In a robot's wheel drive the output bearing's outer ring stands still while the wheel turns in front of it. This part holds that ring to the drive. Heights in mm from the bearing's outer face, positive into the drive.

- Crossed roller bearing: 80 outside, 13 wide, split outer ring whose face is free from 65 to 80 diameter.
- Ring gear behind: an 80 spigot bears on the bearing ring at 13; its 96 flange starts at 14.7.
- Six M3 x 25 cap screws on an 88 circle, driven from the front, with threads from 21.5 to 27.5 behind the gear.
- The wheel's disc turns at -4, and its 60 hub reaches back to the bearing.
- Wheel load: 280 N radial with 20 N m of tilt.
- Court dust. 160 a year.

Everything here is round about one axis, so it is turned from 6061-T6 bar and then drilled.

The bearing sits in an 80 mm bore, 14.5 mm deep. A lip 2.5 mm thick, open to 72 mm, catches the front of the outer ring and stays clear of the turning inner one. Because the bore stops 0.2 mm short of the gear's flange, the screws squeeze the split ring between spigot and lip.

The lip's face at -2.5 leaves 1.5 mm to the wheel's disc. Screw heads must not use that gap up, so they lie in counterbores 4.2 mm deep. The outside is 96 mm, flush with the gear, which gives an 8 mm wall for the screws.

Tilt loads the worst screw with about 2 x 20/(6 x 0.044) = 150 N, little for a tightened M3. The part is anodised, since it runs in the open.

CAD program (CadQuery, mm):

```python
"""Nose."""

import cadquery as cq

CLEAR = {2.5: 2.9, 3: 3.4, 4: 4.5, 5: 5.5, 6: 6.6, 8: 9}
SINK = {3: 6, 4: 8, 5: 10, 6: 11, 8: 15}  # counterbores
LEAD = 0.4  # lead-in chamfer
OUT_BEARING = (50, 80, 13, 64.3, 4.9)  # crossed rollers: bore, outside, width, their circle and size
DRIVE_D = 96
RING_PCD = 88
NOSE_Z, LIP_D, NOSE_SINK = -2.5, 72, 4.2
RING_Z = 14.5
NOSE = [(LIP_D, NOSE_Z), (DRIVE_D, NOSE_Z), (DRIVE_D, RING_Z), (OUT_BEARING[1], RING_Z), (OUT_BEARING[1], 0), (LIP_D, 0)]

nose = (
    cq.Workplane("XZ")
    .polyline([(d / 2, z) for d, z in NOSE])
    .close()
    .revolve(360, (0, 0), (0, 1))
)
nose = nose.faces(">Z").edges().chamfer(LEAD)
nose = nose.faces("<Z").edges(cq.selectors.RadiusNthSelector(-1)).chamfer(LEAD)
nose = (
    nose.faces("<Z")
    .workplane(origin=(0, 0, NOSE_Z))
    .polarArray(RING_PCD / 2, 30, 360, 6)
    .cboreHole(CLEAR[3], SINK[3], NOSE_SINK)
)

result = nose
```
